- Carries one wheel of a maze robot from one side only, and does not turn.
- Datum: outer face of the outboard bearing; sizes run inward.
- On it sit two bearings with 3 mm bores and a spacer, down to 8.7 mm, then a fixed metal collar with a 3 mm bore, down to 16.7 mm.
- It must clamp this whole stack, so that the inner rings stand still.
- The outboard bearing's inner ring is 3.8 mm across; its shield lies 0.2 mm back, out to 5.2 mm, where the turning ring begins.
- Outside the datum is a hub recess, 12 mm across and 7.9 mm deep.
- Load: 20 N across the axle, 1.7 mm outside the datum.
- Wheels come off outward with hand tools, which can reach both sides of the collar. Twenty a year.

The load hangs 10.4 mm outside the collar: 20 × 10.4 = 208 N·mm. On a 2.98 mm journal that is 80 MPa, which 303 stainless carries easily. This steel also turns well and needs no plating, which would spoil the fit.

It is made as a shoulder screw. The journal is 15.1 mm long and ends 1.6 mm inside the stack, so the M2.5 lock nut clamps the rings and never the shoulder. A 1.9 mm relief, 1.1 mm wide, lets the thread be cut up to the journal. The thread ends 20.1 mm in, enough for the full height of the nut.

The head is 4.7 mm across: wider than the inner ring, yet inside the 5.2 mm shield recess, so it never touches the turning ring. It is 3 mm high and stays within the hub. A 2 mm hexagon socket takes the key from outside, while a spanner holds the nut.

The model, in FreeCAD:

```python
"""Stub axle. A shoulder screw with a hexagon socket; z = 0 under the head."""

import math

import FreeCAD as App
import Part
from FreeCAD import Vector

lead_in = 0.3
tyre_out = 48.5
recess_depth = 8.5
bracket_in = 24
bracket_t = 6.5
bracket_out = bracket_in + bracket_t
flange_w = 0.6
bearing_float = 0.1  # gap under the inboard flange, which takes up the scatter of hub and spacer
journal_d = 2.98
sleeve_d = 4.7
collar_l = 1.4
hub_in = bracket_out + collar_l + flange_w + bearing_float
hub_l = tyre_out - hub_in
seat_l = hub_l - recess_depth
axle_head_y, axle_head_l, axle_key, axle_key_depth = hub_in + seat_l + flange_w, 3, 2, 1.8
axle_thread = 2.5
axle_thread_l = 5
relief_d = 1.9
relief_w = 1.1
journal_l, journal_lead_in = axle_head_y - bracket_in - 1.5, (journal_d - axle_thread) / 2

end, neck = -journal_l - axle_thread_l, -journal_l - relief_w
profile = [(0, end), (axle_thread / 2 - lead_in, end), (axle_thread / 2, end + lead_in), (axle_thread / 2, neck), (relief_d / 2, neck), (relief_d / 2, -journal_l),
           (axle_thread / 2, -journal_l), (journal_d / 2, journal_lead_in - journal_l), (journal_d / 2, 0), (sleeve_d / 2, 0),
           (sleeve_d / 2, axle_head_l - lead_in), (sleeve_d / 2 - lead_in, axle_head_l), (0, axle_head_l)]
wire = Part.makePolygon([Vector(x, 0, z) for x, z in profile + profile[:1]])
axle = Part.Face(wire).revolve(Vector(0, 0, 0), Vector(0, 0, 1), 360)

key_r = axle_key / 2 / math.cos(math.pi / 6)  # to a corner
corners = [Vector(key_r * math.cos(i * math.pi / 3), key_r * math.sin(i * math.pi / 3), axle_head_l - axle_key_depth) for i in range(6)]
socket = Part.Face(Part.makePolygon(corners + corners[:1])).extrude(Vector(0, 0, axle_key_depth))
axle = axle.cut(socket)

result = axle
Part.show(result)
```
